One shaft carries both the worm wheel and the rope drum of a hand winch, 60 a year. Along it from the wheel's middle, in mm: a closed-end bush of 15.875 bore runs from -27 to -8.9; the wheel, 19.05 bore, from -8.7 to 21.8, has a 6 cross pin at 15; a lip seal for 19.05 rides at 28 to 33 and is slid on from the far end; the drum, 19.05 bore, from 35.7 to 136.7, has a 6 cross pin at 41.7; and a 19.05 bush runs from 143.8 to 162.9. The rope pulls 1.06 kN at about 86, on a radius of 20.6, and up to 2.5 kN when wound against the stop. The wheel's end is in oil.

The worst section is the drum's pin hole. With 2.5 kN on the rope, the closed bush carries about 1 kN of it, which bends the shaft there with 58 N m. Across a 19 mm shaft with a 6 mm hole that is roughly 195 MPa. The torque of 52 N m and the worm's push on the wheel come on top, so I use C45 rather than mild steel.

It is turned from bar to 19.0 mm, 0.05 mm under the bores, and 188.9 mm long. At the wheel's outer face it steps down to 15.8 mm for the closed bush, and stops 1 mm short of that bush's floor.

The seal's lip has to pass over the drum's pin hole during assembly. Both mouths of that hole are eased 1.2 mm deep so that they do not cut it, and the shaft's ends are chamfered 0.8 mm. The finish is oil only, since every fit is a running or sliding one.

The part in CadQuery (millimetres):

```python
"""Drum shaft."""

from math import radians, tan
import cadquery as cq

IN = 25.4
SIDES = (-1, 1)
LEAD_IN_ANGLE = 60
PLAY = 0.05
END_PLAY = 0.2
FRAME_W = 4.5 * IN
SEAT_CUT = 0.5
BOSS_L = 0.75 * IN
SHAFT_D, WORM_SHAFT_D = 0.75 * IN, 5 / 8 * IN
CASE_W = 60
PAD_Y = 25
NOSE_Y = 44.5
BUSH_T = 1.6
BUSH_L = NOSE_Y - PAD_Y
BUSH_END = 3
PIN_LEAD = 1.2
WHEEL_FACE = CASE_W / 2 - BUSH_L - BUSH_T - END_PLAY
SEAT_X = SEAT_CUT - FRAME_W / 2
CASE_X = SEAT_X - CASE_W / 2
SHAFT_ENDS = (BUSH_END + 1 - CASE_W / 2, FRAME_W / 2 + BOSS_L - CASE_X)
WHEEL_PIN = 15
DRUM_PIN = -45
PIN_D = 6


def pin_hole(shaft_d, z, d):
    """A pin's hole across a shaft."""
    return cq.Workplane("YZ", origin=(0, 0, z)).circle(d / 2).extrude(shaft_d / 2, both=True)


def eased_hole(shaft_d, z, d):
    """A pin's hole across a shaft, with both mouths eased for the seal's lip that passes over them."""
    hole = pin_hole(shaft_d, z, d)
    mouth_r = d / 2 + PIN_LEAD * tan(radians(LEAD_IN_ANGLE / 2))
    for s in SIDES:
        lead = cq.Solid.makeCone(
            mouth_r, d / 2, PIN_LEAD, cq.Vector(s * shaft_d / 2, 0, z), cq.Vector(-s, 0, 0)
        )
        hole = hole.union(cq.Workplane(obj=lead))
    return hole


worm_end = (
    cq.Workplane("XY", origin=(0, 0, SHAFT_ENDS[0]))
    .circle((WORM_SHAFT_D - PLAY) / 2)
    .extrude(-SHAFT_ENDS[0] - WHEEL_FACE)
    .faces("<Z")
    .edges()
    .chamfer(0.8)
)

shaft = (
    cq.Workplane("XY", origin=(0, 0, -WHEEL_FACE))
    .circle((SHAFT_D - PLAY) / 2)
    .extrude(SHAFT_ENDS[1] + WHEEL_FACE)
    .faces("<Z or >Z")
    .edges()
    .chamfer(0.8)
    .union(worm_end)
    .cut(pin_hole(SHAFT_D, WHEEL_PIN, PIN_D))
    .cut(eased_hole(SHAFT_D, DRUM_PIN - CASE_X, PIN_D))
)

result = shaft
```
